The piston turns oil pressure into 667 kN on a hollow ram. Heights count from the ram's upper end face, with the ram retracted.

- Bore: 140 mm, honed, 434 bar. The barrel ends at 54 mm and the cap's ceiling is at 74 mm.
- Ram: end face 85 mm across inside its chamfer, with an M56 x 2 thread 35 mm deep. A screw inside the ram comes up to 30 mm below the face.
- Bought seals: U-cup 120 x 140 x 12 mm, and a split wear ring 137 x 140 x 15 mm.
- Two 1.2 mm relief holes enter the bore at 81 mm below the face. The seal must stay above them for 114 mm of stroke and be past them before 135 mm, with oil free to reach them.
- Return spring from below: 107 mm inside, 128 mm outside, up to 2.5 kN. It must not scratch the bore.
- Oil-wetted, 200 a year.

Everything on this piston is round, so it is turned from 42CrMo4 bar: first the spigot, then the head while held by it.

- **Force path:** a shoulder sits on the ram's end face. There 667,000 N on π/4 x (85² - 56²) = 3,211 mm² gives 208 MPa, which leaves this alloy steel a good margin. The M56 thread only pulls the ram back.
- **Spigot:** 30 mm long, ending where the inner screw stops.
- **Spring step:** 102 mm across and 10 mm high. It keeps the spring centred within 2.5 mm, so the top coil stays at least 3.5 mm off the bore.
- **Seal groove:** it starts at 36 mm. After 114 mm of stroke the seal is still above the relief holes, and by 130 mm it has passed them.
- **Diameters:** 139.6 mm below the seal leaves only 0.2 mm for it to squeeze into, and the wear ring keeps steel off the bore. The crown is 138 mm, so oil passes freely.

The model, in CadQuery:

```python
"""Piston. Z = 0 is the face that the return spring pushes on, 10 mm above the ram's end face."""

import cadquery as cq

PLAY = 0.06
BORE = 140
GUIDE_D = 102
PISTON_H, PISTON_SPIGOT, PISTON_THREAD = 50, 30, (56, 2)
PISTON_STEP = 10  # centres the return spring, clear of the honed bore
CUP_ID = 120
CUP_GROOVE = 12.5
CUP_Z = 26
WEAR_T = 1.5
WEAR_H = 15
WEAR_Z = 5
WEAR_ID = BORE - PLAY - 2 * WEAR_T


def rounds(z, *steps):
    """Steps of (diameter, length) from z upward."""
    body = cq.Workplane("XY")
    for d, length in steps:
        body = body.union(cq.Workplane("XY", origin=(0, 0, z)).circle(d / 2).extrude(length))
        z += length
    return body


def rims(part, *circles):
    """The round edges about Z at (diameter, height)."""
    return part.edges("%CIRCLE").filter(
        lambda e: any(abs(2 * e.radius() - d) < 0.01 and abs(e.Center().z - z) < 0.01 for d, z in circles)
    )


d, crown, groove = BORE - 0.4, BORE - 2, WEAR_H + 0.2  # only the wear ring touches the bore; oil passes the crown freely
piston = rounds(
    -PISTON_STEP - PISTON_SPIGOT,
    (PISTON_THREAD[0], PISTON_SPIGOT - 5),
    (PISTON_THREAD[0] - 3, 5),
    (GUIDE_D, PISTON_STEP),
    (d, WEAR_Z),
    (WEAR_ID, groove),
    (d, CUP_Z - WEAR_Z - groove),
    (CUP_ID, CUP_GROOVE),
    (crown, PISTON_H - CUP_Z - CUP_GROOVE),
)
piston = rims(
    piston,
    (PISTON_THREAD[0], -PISTON_STEP - PISTON_SPIGOT),
    (GUIDE_D, -PISTON_STEP),
    (d, 0),
    (crown, PISTON_H),
).chamfer(1.5)

result = piston
```
